- Job: closes a wooden music box from below, carries its movement and passes the sound on to the air and the table.
- Datum: centre of the cover's top face, which lies 6 mm above the table.
- Block: a recess of 56 x 58 mm with 5 mm corner radii. Pilots for 2.2 mm pan-head screws (head 4.2 mm across, 1.8 mm high) at (±18, ±25). Moisture moves each pilot by 0.26 mm either way.
- Movement: a metal bed 50 x 41 mm on the top face, with M3 threads 3 mm deep at (-21, -16.5), (21, -16.5) and (21, 16.5). M3 heads are 5.6 mm across and 2.4 mm high.
- No screw head may touch the table.
- Loads: 50 N down through the movement; 0.45 N m of twist about the vertical.
- The whole product must stay light. 20,000 a year.

Sound and weight both point to a thin wooden plate. Plywood 3 mm thick is stable in its plane, and a laser cuts outline and holes in one go.

With 6 mm between top face and table, 3 mm of plate and a 2.4 mm head leave 0.6 mm of air. An M3 x 6 screw then fills the bed's 3 mm of thread exactly.

The outline is 55 x 57 mm, so the block can shrink round it: 0.5 mm is free on each side. The four outer holes are 2.8 mm for 2.2 mm screws. That gives 0.3 mm each way against the 0.26 mm that the pilots move, and the 4.2 mm heads still cover them. The three bed holes are 3.4 mm.

Pressing down with 50 N puts 12.5 N on each outer screw. The twist adds about 4 N sideways at each, as they stand 31 mm from the centre.

The part in OpenSCAD (millimetres):

```openscad
// Cover. Its underside is at z = 0, so the brief's datum, the centre of the top face, is at z = 3.

$fn = 96;

bed_screws = [[-21, -16.5], [21, -16.5], [21, 16.5]];
rebate_l = 56;
rebate_w = 58;
pocket_r = 5;
// the play at its edges and screws lets the block shrink
cover_t = 3;
cover_play = 1;
cover_hole_d = 2.8;
bed_hole_d = 3.4;
cover_screws = [for (x = [-18, 18], y = [-25, 25]) [x, y]];

module holes(points, d) {
    for (p = points)
        translate(p)
            circle(d = d);
}

module cover() {
    linear_extrude(height = cover_t)
        difference() {
            offset(r = pocket_r)
                square([rebate_l - cover_play - 2 * pocket_r,
                        rebate_w - cover_play - 2 * pocket_r], center = true);
            holes(cover_screws, cover_hole_d);
            holes(bed_screws, bed_hole_d);
        }
}

cover();
```
